An installer punches eight wires into this insulating block with an LSA tool, at about 100 N a wire. It stands on a circuit board and holds eight metal blades; we build 1.2 million a year.

From the block's centre and the board's top: blades stand at y = ±2.4, ±6.4, ±11.2 and ±15.2. Wires cross along x, and each blade is turned 45 degrees to its wire, the direction swapping from pair to pair. A blade is 0.4 thick and 3.8 wide from z = 2 to 16. Below its shoulders a 1.2 stem, with barbs 1.5 wide, goes down to the board.

Insulated wires are about 1 mm thick and come to rest at z = 12. They should stay put when laid in, before punching, and be held beside the blade afterwards. Screw heads limit the width to 10, and the board's edge limits the length to 38.

Each wire needs a slot to lie in, a well for the blade and a floor to take the blow. I mould all eight in one flame-retardant polycarbonate block, 6 x 36.5 x 18 mm, from a tool with a slide on each long side.

The wire slots cross both side walls and are 0.9 mm wide at the bottom, so they pinch the insulation. Higher up, nibs 0.7 mm apart keep a laid wire from springing out, below a 2 mm lead-in. The nibs would not strip off a core pulled upward: the post between two slots would have to squash from 3.3 to 3.03 mm, or 8%, and polycarbonate allows about 2%. So the slides form the wire slots and draw out along x, where nothing catches.

Diagonal grooves, 4.2 x 0.5 mm, guide the outer edges of each blade and leave its arms free to spread and twist. Slots of 1.4 x 0.37 mm in the floor grip the barbs.

The floor is 2 mm thick. If one blade's shoulders carry the whole blow, it sees 100 / 0.96 mm² = 104 MPa. That is too much to rely on, so the blade's soldered tail must share it. This needs a punch test.

The part in CadQuery (millimetres):

```python
"""Terminal block."""

from math import radians, tan
import cadquery as cq

DRAFT = 0.5
ROOT_R = 0.3
PRESS, NIP = 0.1, 0.03  # how much the floor's slots are shorter than the barbs' width, and narrower than the blade's thickness
BLOCK_W = 6
BLOCK_L = 36.5
BLOCK_H = 18
BLOCK_FLOOR = 2
WAY_PITCH, PAIR_PITCH, WELL, WIRE_W, WIRE_Z = 4, 8.8, 2.4, 0.9, 12
WAYS = [((i - 1.5) * PAIR_PITCH + s * WAY_PITCH / 2, 45 if i % 2 else -45) for i in range(4) for s in (-1, 1)]  # pairs stand crosswise
NIB_W, NIB_Z, NIB_RAMP, LEAD_W = 0.7, 16.6, 0.5, 2  # nibs keep a laid wire in until it is punched down
BLADE_T = 0.4
BLADE_W = 3.8
GROOVE_L, GROOVE_W = BLADE_W + 0.4, BLADE_T + 0.1  # grooves guide the arms' outer edges, so that they twist and spread
TOOTH_W = 1.5

outline = cq.Sketch().rect(BLOCK_W, BLOCK_L).vertices().fillet(0.5)
block = cq.Workplane("XY").placeSketch(outline).extrude(BLOCK_H, taper=DRAFT)

well = cq.Sketch().rect(WELL, WELL).vertices().fillet(ROOT_R)
wells = (
    cq.Workplane("XY", origin=(0, 0, BLOCK_FLOOR))
    .placeSketch(*[well.moved(cq.Location((0, y, 0))) for y, _ in WAYS])
    .extrude(BLOCK_H, taper=-DRAFT)
)
block = block.cut(wells)

spread = 2 * BLOCK_H * tan(radians(DRAFT))
groove = (
    cq.Workplane("XY", origin=(0, 0, BLOCK_FLOOR))
    .rect(GROOVE_L, GROOVE_W)
    .workplane(offset=BLOCK_H)
    .rect(GROOVE_L + spread, GROOVE_W + spread)
    .loft(ruled=True)
)
for y, angle in WAYS:
    block = block.cut(groove.rotate((0, 0, 0), (0, 0, 1), angle).translate((0, y, 0)))

# Slots that pinch the wire's insulation, with nibs and a lead-in
neck = WIRE_W / 2 + (NIB_Z - NIB_RAMP - WIRE_Z) * tan(radians(DRAFT))
half = [(WIRE_W / 2, WIRE_Z), (neck, NIB_Z - NIB_RAMP), (NIB_W / 2, NIB_Z), (LEAD_W / 2, BLOCK_H)]
slot = (
    cq.Workplane("YZ")
    .polyline(half + [(-u, v) for u, v in reversed(half)])
    .threePointArc((0, WIRE_Z - WIRE_W / 2), (WIRE_W / 2, WIRE_Z))
    .close()
    .extrude(BLOCK_W, both=True)
)
for y, _ in WAYS:
    block = block.cut(slot.translate((0, y, 0)))

tooth = cq.Workplane("XY").rect(TOOTH_W - PRESS, BLADE_T - NIP).extrude(BLOCK_FLOOR)
for y, angle in WAYS:
    block = block.cut(tooth.rotate((0, 0, 0), (0, 0, 1), angle).translate((0, y, 0)))

result = block
```
